The lift column of a slicing grill has a load-bearing steel tube inside thin covers. This part sits under the tube's lower end and holds the covers at the bottom.

- Datum: the centre of the tube's lower end. The tube is mild steel, 100 mm wide, 60 mm deep, with a 6 mm wall; it gets its zinc plating last.
- Two side covers: inner faces 65.5 mm left and right, rear inner face 140 mm behind. Each has two M4 screws from the side, 98.5 mm in front and 111.5 mm behind, 5 mm below the tube's end.
- A front tab, whose rear face is 125.5 mm in front: two M4 screws, 22 mm left and right, also 5 mm below.
- An idler pulley turns 5 mm above the tube's end, in front of the tube. It shifts up to 4 mm up or down from there to tension its belt.
- Load: part of two 5.5 kg covers, and people leaning on them.
- Crumbs and fat must not collect inside.
- 150 a year.

All six screws enter from the edge, so the plate's thickness follows from the thread. At 10 mm, an M4 hole in the middle keeps 3 mm of metal above and below. The plate lies wholly under the tube's end and so stays 5 mm clear of the pulley, and at least 1 mm when the pulley is at its lowest.

Mild steel S235 welds to the tube without a change of material and goes through the same zinc bath. The outline is laser-cut, 131 mm wide and 265 mm deep. It fills the space between the covers, and its front corners are cut back. The threads are masked for plating.

Three windows take out about 1.1 kg. The front and rear ones let crumbs and fat fall through. The middle one opens the tube's lower end, so that the plating bath can drain from it.

The model, in FreeCAD:

```python
"""Column sole. The centre of the tube's lower end lies at (0, 128.5, 47); y points to the rear, and z up."""

import FreeCAD as App
import Part
from FreeCAD import Vector


def pair(half, middle=0):
    return (middle - half, middle + half)


PITCH = {3: 0.5, 4: 0.7, 5: 0.8, 6: 1, 8: 1.25, 10: 1.5, 12: 1.75}
COLUMN_HALF = 67
COLUMN_BACK = 270
SHELL = 1.5
SOLE_Z = 42  # middle height of this plate
# Seats of screws, each with the way it faces
SHELL_SCREWS = [(Vector(s * COLUMN_HALF, y, SOLE_Z), Vector(s, 0, 0)) for s in (-1, 1) for y in (30, 240)]
STRIP_SCREWS = [(Vector(x, 0, SOLE_Z), Vector(0, -1, 0)) for x in pair(22)]


def oblong(u0, u1, v0, v1, r=0):
    return [(u0, v0, r), (u1, v0, r), (u1, v1, r), (u0, v1, r)]


def both_sides(half, middle=0):
    """A symmetric outline from its right half."""
    return [(middle + u, *rest) for u, *rest in half] + [(middle - u, *rest) for u, *rest in reversed(half)]


def plate(start, end, outline):
    """Extrudes an outline along z. A third number rounds that corner."""
    corners = [Vector(p[0], p[1], start) for p in outline]
    face = Part.Face(Part.makePolygon(corners + corners[:1]))
    solid = face.extrude(Vector(0, 0, end - start))
    for u, v, *r in outline:
        if r and r[0]:
            middle = Vector(u, v, (start + end) / 2)
            edges = [e for e in solid.Edges if e.CenterOfMass.distanceToPoint(middle) < 0.001]
            solid = solid.makeFillet(r[0], edges)
    return solid


def tap(places, d, depth, under=0):
    return blind(places, (d, depth), (d - PITCH[d], depth + 3 * PITCH[d]), under=under)


def blind(places, *steps, under=0):
    """Holes of steps (diameter, depth) that end in a drill's point. Their mouths lie so far under the places."""
    holes = []
    for seat, way in places:
        mouth, inward = seat - way * under, way * -1
        parts = []
        start = 0
        for d, end in steps:
            parts.append(Part.makeCylinder(d / 2, end - start, mouth + inward * start, inward))
            start = end
        r = steps[-1][0] / 2
        parts.append(Part.makeCone(r, 0, 0.6 * r, mouth + inward * start, inward))
        holes.append(parts[0].fuse(parts[1:]))
    return holes


def column_end(z):
    """The plate that the side covers and the front tab are screwed to."""
    half, back = COLUMN_HALF - SHELL, COLUMN_BACK - SHELL - 0.3
    body = plate(*pair(5, z), both_sides([(58, 3), (half, 16), (half, back, 4)]))
    for hole in tap(SHELL_SCREWS, 4, 10, SHELL) + tap(STRIP_SCREWS, 4, 10, 3):
        body = body.cut(hole)
    return body


sole = column_end(SOLE_Z)
for window in (oblong(-42, 42, 24, 86, 8), oblong(-36, 36, 114, 146, 8), oblong(-42, 42, 176, 250, 8)):
    sole = sole.cut(plate(*pair(5, SOLE_Z), window))

result = sole.removeSplitter()
Part.show(result)
```
